- End fitting of a drone's arm: joins arm tube, motor and leg, and carries the speed controller.
- Datum: where the motor's vertical axis meets the tube's axis; x outward, z up.
- Motor: 28 mm across, seated at z = 5. Four M3 screws from below, in pairs 16 mm apart at -45° to x and 19 mm apart at +45°. A 6 mm clip and the shaft's end reach 1.3 mm below its face.
- Arm tube: carbon, 16 x 14 mm, from -x, ending at x = -20, notched 4 mm wide and 5 mm deep, top and bottom. Wires leave its end.
- Leg: carbon tube 10 x 8 mm on the motor's axis, top at z = 2, sole at z = -140, cross-drilled for M3 at z = -9.
- Speed controller: 42 x 23 x 9 mm, under the tube.
- Loads: 8 N thrust; 45 N up and 20 N sideways at the sole.
- 4,000 a year.

One moulding in glass-filled nylon replaces three brackets, and 4,000 a year pays for a mould with slides. It parts at the tube's axis. One slide forms the bore and two form the clamping slits. Only the leg's cross hole is drilled.

The sleeve, 22 mm outside, takes 51 mm of tube. Four M3 screws in ears close it on straight lands, because the bore between them needs draft. Keys fit the tube's notches. The slits end at x = -17, so most of the motor's seat stays a closed ring.

The deck is 3 mm thick, with a 7 mm hole for the shaft's clip. The leg's end bears on it: 45 N over 28 mm² is 1.6 MPa. Two jaws 17 mm deep hold the leg against the sideways pull. They are slit at 45° to the arm, which clears two motor screws. A 3 mm radius eases their roots, where I estimate 60 MPa, to be tested.

A flat keel under the sleeve seats the speed controller, and a groove above holds its cable tie.

CAD program (FreeCAD, mm):

```python
"""Motor mount."""

import math
import FreeCAD as App
import Part
from FreeCAD import Vector

WHEELBASE = 450
REACH = WHEELBASE / 2
DRAFT = 1
CORE_DRAFT = 0.6
CORE_SLOPE = math.tan(math.radians(CORE_DRAFT))
M3_CLEAR = 3.2
M3_CORED = 3.3
TUBE_D, TUBE_BORE, TUBE_L, TUBE_X = 16, 14, 137, 68
KEY_W, KEY_L = 3.8, 2.5
SEAT_D, SEAT_HALF, SEAT_LOW, SEAT_RIM, DECK_T, DECK_HOLE = 40, 5, 3.6, 2.5, 3, 7
VENT_R, VENT_W, VENT_ARC, SEAT_EDGE = 14.8, 4, 34, 0.8
SLEEVE_D, SLEEVE_X0, SLEEVE_X1 = 22, -71, -19
BAND_D, BAND_W, BAND_XS = 21.4, 4, (-50, -40)  # two grooves for cable ties
SLIT, SLIT_END = 1, -17
LANDS, LAND_H = [(0, 10), (60, 2), (120, 2)], 0.2  # angle from the slits, width; the wide ones back the ears
EAR_D, EAR_XS, EAR_Y, RAIL_Y = 8.4, (-60, -30), 13, 14
EAR_FLARE, EAR_BLEND, EAR_EDGE, SPOT_FACE = 16, 3.5, 0.6, 6  # the flanks flare to this width at the tube's axis
EAR_LOW = 6.5  # deeper than the upper ear, so that the nut's pocket clears the sleeve's wall
NUT_POCKET_AF, NUT_POCKET_H = 5.6, 2.5
KEEL_W, KEEL_Z, KEEL_WALL, KEEL_COVE = 13, -12.5, 2, 4
WELL_X, WELL_W, RAIL_INSIDE = -12, 20, 11.5
SOCKET_D, SOCKET_END, SOCKET_TAPER, SOCKET_SLIT, SOCKET_FLAT = 17.4, -15, 4, 4, 6.5
SOCKET_ROOT = 3  # the radius that blends the jaws into the deck, inside the rim
SOCKET_BORE, SOCKET_LEAD, SOCKET_LANDS = 10.1, 0.4, [(25, 1.6), (-25, 1.6)]  # over straight lands behind the cross screw's head and nut, which close them on the leg
HEAD_ROOM, CROSS_Z, CROSS_ANGLE = 5.7, -9, 45
DECK_Z = SEAT_HALF - DECK_T
TUBE_END = TUBE_X + TUBE_L - REACH
MOTOR_PAIRS = (16, 19)
MOTOR_HOLES = [(side * pair / 2 * math.cos(math.radians(angle)), side * pair / 2 * math.sin(math.radians(angle)))
               for pair, angle in zip(MOTOR_PAIRS, (CROSS_ANGLE - 90, CROSS_ANGLE)) for side in (1, -1)]
X_AXIS, Z_AXIS = Vector(1, 0, 0), Vector(0, 0, 1)


def turned(x, y, angle):
    c, s = math.cos(math.radians(angle)), math.sin(math.radians(angle))
    return x * c - y * s, x * s + y * c


def straight(*points):
    """An outline with straight edges only."""
    return [(x, y, 0) for x, y in points]


def rectangle(x0, y0, x1, y1):
    return straight((x0, y0), (x1, y0), (x1, y1), (x0, y1))


def ring(outline, z=0):
    """The edges of an outline at height z. Its corners (x, y, bend) run anticlockwise; bend is the angle that the edge to the next corner turns through."""
    edges = []
    for (x0, y0, bend), (x1, y1, _) in zip(outline, outline[1:] + outline[:1]):
        start, end = Vector(x0, y0, z), Vector(x1, y1, z)
        if bend:
            bulge = math.tan(math.radians(bend) / 4) / 2
            middle = Vector((x0 + x1) / 2 + (y1 - y0) * bulge, (y0 + y1) / 2 - (x1 - x0) * bulge, z)
            edges.append(Part.Arc(start, middle, end).toShape())
        else:
            edges.append(Part.makeLine(start, end))
    return edges


def filled(outline):
    return Part.Face(Part.Wire(ring(outline)))


def across(area, x):
    """The area stood upright across the tube at x."""
    area.Placement = App.Placement(Vector(x, 0, 0), App.Rotation(Vector(1, 1, 1), 120))
    return area


def drafted(outline, z, amount, angle=DRAFT):
    """The outline raised from height z by amount, up or down, its walls leaning in by the angle (out, if it is negative)."""
    inset = abs(amount) * math.tan(math.radians(angle))
    headings, leaned = [], []
    for (x0, y0, bend), (x1, y1, _) in zip(outline, outline[1:] + outline[:1]):
        chord, half = math.atan2(y1 - y0, x1 - x0), math.radians(bend) / 2
        headings.append((chord - half, chord + half))
    for k, (x, y, bend) in enumerate(outline):
        before, after = headings[k - 1][1], headings[k][0]
        way, shift = (before + after) / 2, inset / math.cos((after - before) / 2)
        leaned.append((x - shift * math.sin(way), y + shift * math.cos(way), bend))

    near, far = ring(outline, z), ring(leaned, z + amount)
    a = [Vector(x, y, z) for x, y, _ in outline]
    b = [Vector(x, y, z + amount) for x, y, _ in leaned]
    faces = [Part.Face(Part.Wire(near)), Part.Face(Part.Wire(far))]
    for k in range(len(outline)):
        bend = outline[k - 1][2]
        if bend:
            axis = Vector(0, 0, math.copysign(1, bend))
            faces.append(Part.makeLine(a[k - 1], b[k - 1]).revolve(near[k - 1].Curve.Center, axis, abs(bend)))
        else:
            faces.append(Part.Face(Part.makePolygon([a[k - 1], a[k], b[k], b[k - 1], a[k - 1]])))
    return Part.makeSolid(Part.makeShell(faces))


EARS = [(x, side * EAR_Y) for x in EAR_XS for side in (1, -1)]


def seat_outline(inset=0.0):
    """The round motor seat and the rails that run from it to the outer ears."""
    r, rail = SEAT_D / 2 - inset, RAIL_Y - inset
    angle = math.degrees(math.atan2(rail, EAR_XS[1]) - math.acos(r / math.hypot(EAR_XS[1], rail)))
    x, y = turned(r, 0, angle)
    return [(x, -y, 2 * angle), (x, y, 0), (EAR_XS[1], rail, 0), (EAR_XS[1], -rail, 0)]


def mount_underside():
    """The room under the deck, before the leg socket stands in it."""
    seat_arc, (x, y, _), (back, rail, _) = seat_outline(SEAT_RIM)[:3]
    # the rails thicken where the slits end
    rise, steep = (y - rail) / (x - back), (SEAT_D / 2 - RAIL_INSIDE) / 6
    knee_x = (rail - rise * back - RAIL_INSIDE + steep * (WELL_X - 2)) / (steep - rise)
    knee_y = rail + rise * (knee_x - back)
    plan = [seat_arc] + straight((x, y), (knee_x, knee_y), (WELL_X - 2, RAIL_INSIDE), (SLEEVE_X1, RAIL_INSIDE),
                                 (SLEEVE_X1, -RAIL_INSIDE), (WELL_X - 2, -RAIL_INSIDE), (knee_x, -knee_y))
    return drafted(plan, DECK_Z, SOCKET_END - DECK_Z - 1, -DRAFT)


def lands(bore, rows, turn=0):
    """Pairs of straight lands (angle, width) that stand in a drafted bore; their flanks are radial, and leave no feather edge."""
    hole = Part.Face(Part.Wire(Part.Circle(Vector(0, 0, 0), Z_AXIS, bore / 2).toShape()))
    area = []
    for angle, wide in rows:
        flank = math.tan(math.asin(wide / bore))
        for half in (0, 180):
            corners = [turned(x, y, angle + turn + half)
                       for x, y in ((1, -flank), (bore, -bore * flank), (bore, bore * flank), (1, flank))]
            area += filled(straight(*corners)).cut(hole).Faces
    return Part.makeCompound(area)


def mount_bore():
    """Tube seat with its lead-in, stop and keys."""
    root = TUBE_D / 2 + LAND_H
    mouth, grip = root + (TUBE_END - SLEEVE_X0) * CORE_SLOPE, lands(TUBE_D, LANDS)
    profile = straight((SLEEVE_X0 - 1, 0), (SLEEVE_X1 + 0.5, 0), (SLEEVE_X1 + 0.5, TUBE_BORE / 2), (TUBE_END, TUBE_BORE / 2), (TUBE_END, root), (SLEEVE_X0 - 1, mouth))
    bore = filled(profile).revolve(Vector(0, 0, 0), X_AXIS, 360)
    # straight lands in the drafted bore grip the tube
    bore = bore.cut(across(grip, SLEEVE_X0 - 1).extrude(Vector(TUBE_END - SLEEVE_X0 + 1, 0, 0)))
    lead = straight((SLEEVE_X0 - 1, 0), (SLEEVE_X0 + 2, 0), (SLEEVE_X0 + 2, TUBE_D / 2 - 0.2), (SLEEVE_X0 - 1, mouth + 0.5))
    bore = bore.fuse(filled(lead).revolve(Vector(0, 0, 0), X_AXIS, 360))
    keys = [Part.makeBox(KEY_L, KEY_W, 2, Vector(TUBE_END - KEY_L, -KEY_W / 2, side * (TUBE_BORE / 2 + 1) - 1))
            for side in (1, -1)]  # keys for the tube's notch
    return bore.cut(keys)


def mount_slit(side):
    """One side's clamping slit, a slim wedge."""
    inner, outer = TUBE_BORE / 2 - 1, SEAT_D / 2
    mouth = SLIT / 2 + (outer - inner) * CORE_SLOPE
    wedge = straight((side * inner, -SLIT / 2), (side * outer, -mouth), (side * outer, mouth), (side * inner, SLIT / 2))
    return across(filled(wedge), SLEEVE_X0).extrude(Vector(SLIT_END - SLEEVE_X0, 0, 0))


def leg_socket():
    """Two jaws under the deck; their slit and flats give way to the heads of the motor screws."""
    # drawn with the slit along x, then turned into place
    depth = DECK_Z - SOCKET_END
    plans = [rectangle(-SOCKET_D, -SOCKET_SLIT / 2, SOCKET_D, SOCKET_SLIT / 2),
             # seats for the cross screw's head and nut
             rectangle(-HEAD_ROOM / 2, SOCKET_FLAT, HEAD_ROOM / 2, SOCKET_FLAT + SOCKET_D),
             rectangle(-HEAD_ROOM / 2, -SOCKET_FLAT - SOCKET_D, HEAD_ROOM / 2, -SOCKET_FLAT)]
    reliefs = [drafted(plan, DECK_Z, -depth, -CORE_DRAFT) for plan in plans]
    for side in (1, -1):
        reliefs.append(Part.makeCone(HEAD_ROOM / 2 + depth * CORE_SLOPE, HEAD_ROOM / 2, depth,
                                     Vector(side * MOTOR_PAIRS[0] / 2, 0, SOCKET_END)))

    # moulded to size; the leg stops on the deck
    root, grip = SOCKET_BORE / 2 + 0.05, lands(SOCKET_BORE, SOCKET_LANDS, 90)
    bore = Part.makeCone(root + depth * CORE_SLOPE, root, depth, Vector(0, 0, SOCKET_END))
    bore = bore.cut(grip.translated(Vector(0, 0, SOCKET_END)).extrude(Vector(0, 0, depth)))
    bore = bore.fuse(Part.makeCone(SOCKET_BORE / 2 + SOCKET_LEAD, SOCKET_BORE / 2 - SOCKET_LEAD, 3 * SOCKET_LEAD,
                                   Vector(0, 0, SOCKET_END)))

    r, foot, taper = SOCKET_D / 2, SOCKET_D / 2 + SOCKET_ROOT, math.radians(SOCKET_TAPER)
    reach = SOCKET_ROOT * math.tan(math.radians(90 - SOCKET_TAPER) / 2)
    section = filled([(0, SOCKET_END, 0), (r - depth * math.tan(taper), SOCKET_END, 0),
                      (r - reach * math.sin(taper), DECK_Z - reach * math.cos(taper), SOCKET_TAPER - 90),
                      (r + reach, DECK_Z, 0), (foot, DECK_Z, 0), (foot, SEAT_HALF, 0), (0, SEAT_HALF, 0)])
    section.Placement = App.Placement(Vector(0, 0, 0), App.Rotation(X_AXIS, 90))
    socket = section.revolve(Vector(0, 0, 0), Z_AXIS, 360)
    socket = socket.cut(reliefs).cut(bore)
    return socket.rotated(Vector(0, 0, 0), Z_AXIS, CROSS_ANGLE - 90)


def keel():
    """The flat under the sleeve that the speed controller is tied to."""
    start = SLEEVE_X0 + 2
    plan = rectangle(start, -KEEL_W / 2, SLEEVE_X1 + 1, KEEL_W / 2)
    x0, x1, y = start + KEEL_WALL + 1, SLEEVE_X1 - KEEL_WALL - 1, KEEL_W / 2 - KEEL_WALL - 1
    pocket = band([(x0, -y, 1), (x1, -y, 1), (x1, y, 1), (x0, y, 1)])

    # blend its flanks into the sleeve
    flank, edge = KEEL_W / 2 - 0.25, KEEL_W / 2 + KEEL_COVE / 4
    cove_y = flank + KEEL_COVE
    cove_z = -math.sqrt((SLEEVE_D / 2 - 0.05 + KEEL_COVE) ** 2 - cove_y ** 2)
    sweep = math.acos((cove_y - edge) / KEEL_COVE)
    edge_z, bend = cove_z + KEEL_COVE * math.sin(sweep), -math.degrees(sweep)
    coves = filled([(-flank, KEEL_Z + 1, 0), (flank, KEEL_Z + 1, 0), (flank, cove_z, bend), (edge, edge_z, 0),
                    (edge, 0, 0), (-edge, 0, 0), (-edge, edge_z, bend), (-flank, cove_z, 0)])

    part = drafted(plan, 0, KEEL_Z)
    part = part.fuse(across(coves, start + 0.5).extrude(Vector(SLEEVE_X1 - start, 0, 0)))
    return part.cut(drafted(pocket, KEEL_Z, -KEEL_Z / 2))


def mount_sleeve():
    """The sleeve with its four ears, which are blended into it all round, and its grooves."""
    r, groove = SLEEVE_D / 2, BAND_D / 2
    bodies = []
    for x in EAR_XS:
        pair = band([(x, -EAR_Y, EAR_D / 2), (x, 0, EAR_FLARE / 2), (x, EAR_Y, EAR_D / 2), (x, 0, EAR_FLARE / 2)])
        for height in (SEAT_HALF, -EAR_LOW):
            bodies.append(drafted(pair, 0, height))
    ears = bodies[0].fuse(bodies[1:])
    rims = [e for e in ears.Edges
            if abs(e.CenterOfMass.z - SEAT_HALF) < 0.01 or abs(e.CenterOfMass.z + EAR_LOW) < 0.01]
    ears = ears.makeFillet(EAR_EDGE, rims)

    end = SLEEVE_X0 + 1.5  # the sleeve's end is rounded from here
    sleeve = Part.makeCylinder(r, SLEEVE_X1 + 1 - end)
    sleeve.Placement = App.Placement(Vector(end, 0, 0), App.Rotation(Vector(0, 1, 0), 90))
    sleeve = sleeve.fuse(ears)
    joints = [e for e in sleeve.Edges
              if abs(e.CenterOfMass.y) > TUBE_D / 2 and all(abs(math.hypot(v.Y, v.Z) - r) < 0.001 for v in e.Vertexes)]
    sleeve = sleeve.makeFillet(EAR_BLEND, joints)
    nose = filled([(SLEEVE_X0, 0, 0), (end, 0, 0), (end, r, 90), (SLEEVE_X0, r - 1.5, 0)])
    sleeve = sleeve.fuse(nose.revolve(Vector(0, 0, 0), X_AXIS, 360))

    for x in BAND_XS:
        profile = straight((x - BAND_W / 2, groove), (x + BAND_W / 2, groove), (x + BAND_W / 2 + 1, groove + 1.5), (x - BAND_W / 2 - 1, groove + 1.5))
        sleeve = sleeve.cut(filled(profile).revolve(Vector(0, 0, 0), X_AXIS, 360))
    return sleeve


def band(wheels):
    """The outline of a band drawn round circles (x, y, radius), listed anticlockwise."""
    angles = []
    for (x0, y0, r0), (x1, y1, r1) in zip(wheels, wheels[1:] + wheels[:1]):
        angles.append(math.degrees(math.atan2(y1 - y0, x1 - x0) - math.acos((r0 - r1) / math.hypot(x1 - x0, y1 - y0))))
    outline = []
    for k, (x, y, r) in enumerate(wheels):
        for angle, bend in ((angles[k - 1], (angles[k] - angles[k - 1]) % 360), (angles[k], 0)):
            dx, dy = turned(r, 0, angle)
            outline.append((x + dx, y + dy, bend))
    return outline


def vent(angle):
    """A slot with round ends, bent round the motor's axis."""
    inner, outer = VENT_R - VENT_W / 2, VENT_R + VENT_W / 2
    start, end = angle - VENT_ARC / 2, angle + VENT_ARC / 2
    return [(*turned(outer, 0, start), VENT_ARC), (*turned(outer, 0, end), 180),
            (*turned(inner, 0, end), -VENT_ARC), (*turned(inner, 0, start), 180)]


drilled = True

r, sleeve = SLEEVE_D / 2, mount_sleeve()

# well for the leads, and vents round the motor
openings = [rectangle(SLEEVE_X1, -WELL_W / 2, WELL_X, WELL_W / 2)] + [vent(angle) for angle in (-90, 0, 90)]

heads = [Part.makeCone(SPOT_FACE / 2, SPOT_FACE / 2 + r * math.tan(math.radians(DRAFT)), r, Vector(x, y, SEAT_HALF))
         for x, y in EARS]

nuts = []
for x, y in EARS:
    corners = [turned(NUT_POCKET_AF / 2 / math.cos(math.radians(30)), 0, 60 * k) for k in range(6)]
    nuts.append(drafted(straight(*[(x + dx, y + dy) for dx, dy in corners]), NUT_POCKET_H - EAR_LOW, -r, -DRAFT))

seat = drafted(seat_outline(), 0, SEAT_HALF).fuse(drafted(seat_outline(), 0, -SEAT_LOW))
rims = [e for e in seat.Edges
        if abs(e.CenterOfMass.z - SEAT_HALF) < 0.01 or abs(e.CenterOfMass.z + SEAT_LOW) < 0.01]
seat = seat.makeChamfer(SEAT_EDGE / 2, rims)

mount = sleeve.fuse(seat).fuse(keel())
mount = mount.cut(mount_underside())
mount = mount.fuse(leg_socket())
mount = mount.cut([drafted(opening, DECK_Z, r, -DRAFT) for opening in openings])
for tool in (mount_bore(), mount_slit(1), mount_slit(-1)):
    mount = mount.cut(tool)

holes = [Part.makeCylinder(DECK_HOLE / 2, DECK_T, Vector(0, 0, DECK_Z))]
holes += [Part.makeCylinder(M3_CORED / 2, DECK_T, Vector(x, y, DECK_Z)) for x, y in MOTOR_HOLES]
holes += [Part.makeCylinder(M3_CORED / 2, 2 * EAR_LOW, Vector(x, y, -EAR_LOW)) for x, y in EARS]
mount = mount.cut(holes)
mount = mount.cut(heads)
mount = mount.cut(nuts)
if drilled:
    dx, dy = turned(SOCKET_D / 2, 0, CROSS_ANGLE)
    mount = mount.cut(Part.makeCylinder(M3_CLEAR / 2, SOCKET_D, Vector(-dx, -dy, CROSS_Z), Vector(dx, dy, 0)))

result = mount.removeSplitter()
Part.show(result)
```
